Under the base sheet of a sprayer's fan unit runs an open-topped channel, 70 mm wide and 32 mm high outside, with 3 mm walls and inner corners of 3 mm radius. The sheet lies on its top edges. Outside the channel's rear wall, 215 mm to each side of the middle, a 6 mm rib brings down the load of the overhung fan: about 130 N m per side over rough ground. A piece is needed inside the channel, in line with each rib, to pass this on to the front wall. A belt pulley dips into the channel between the two places, so hands must not reach it from the open ends, yet rain and wash water must run out. Build 600 a year.

Without something inside, the rib would push on a free 3 mm wall. A plate across the channel continues the rib to the other wall and also blocks the way to the pulley, so one flat piece does both jobs. It is laser-cut from 6 mm S235, as thick as the rib it continues.

The plate is 63.6 mm wide in a 64 mm channel and 29 mm high, which fills the section up to the base sheet. Its lower corners are cut off by 4 mm to clear the bends. A notch of 16 x 5 mm at the bottom lets water pass, and is too low for a finger.

The moment makes 130 / 0.064 = 2.0 kN of shear. At the notch 24 x 6 mm remain, so the mean shear stress is 14 MPa. Bending weighs more. If the plate bore it alone, without the sheet and the channel's floor, the notch's rear edge, 40 mm from the front wall, would see 2.0 kN x 40 mm = 81 N m, or 141 MPa. The plate's rear edge, 25 mm high above the cut corner, would see the full 130 N m, or 208 MPa. Both stay below the 235 MPa at which S235 yields.

CAD program (build123d, mm):

```python
"""Web of the channel, which is called runner below. It continues the rib inside the channel, and shuts the way to the belt pulley.

Drawn flat: x runs across the channel from its middle, y up from the base sheet's underside, z along the channel."""

from build123d import *

DECK_Z = 392
BASE_Z = 428
BASE_T = 4
RUNNER_W = 70
RUNNER_T = 3
BASE_RIB_T = 6
WEB_DRAIN_W, WEB_DRAIN_H = 16, 5  # water leaves the channel under both webs


def outline(*corners):
    """A flat shape through corners (x, y), or (x, y, radius) where they are rounded."""
    with BuildSketch() as shape:
        Polygon(*[c[:2] for c in corners], align=None)
        for x, y, radius in [c for c in corners if len(c) == 3]:
            fillet(shape.vertices().sort_by_distance((x, y, 0))[0], radius)
    return shape.sketch


def both_ways(corners):
    """The corners of a right half, and those of the left half after them."""
    return [*corners, *[(-c[0], *c[1:]) for c in reversed(corners) if c[0]]]


half, low, corner = RUNNER_W / 2 - RUNNER_T - 0.2, DECK_Z - BASE_Z + BASE_T + RUNNER_T, RUNNER_T + 1
with BuildPart() as web:
    extrude(outline(*both_ways([(WEB_DRAIN_W / 2, low + WEB_DRAIN_H, 2), (WEB_DRAIN_W / 2, low), (half - corner, low), (half, low + corner), (half, 0)])), BASE_RIB_T)

result = web.part
```
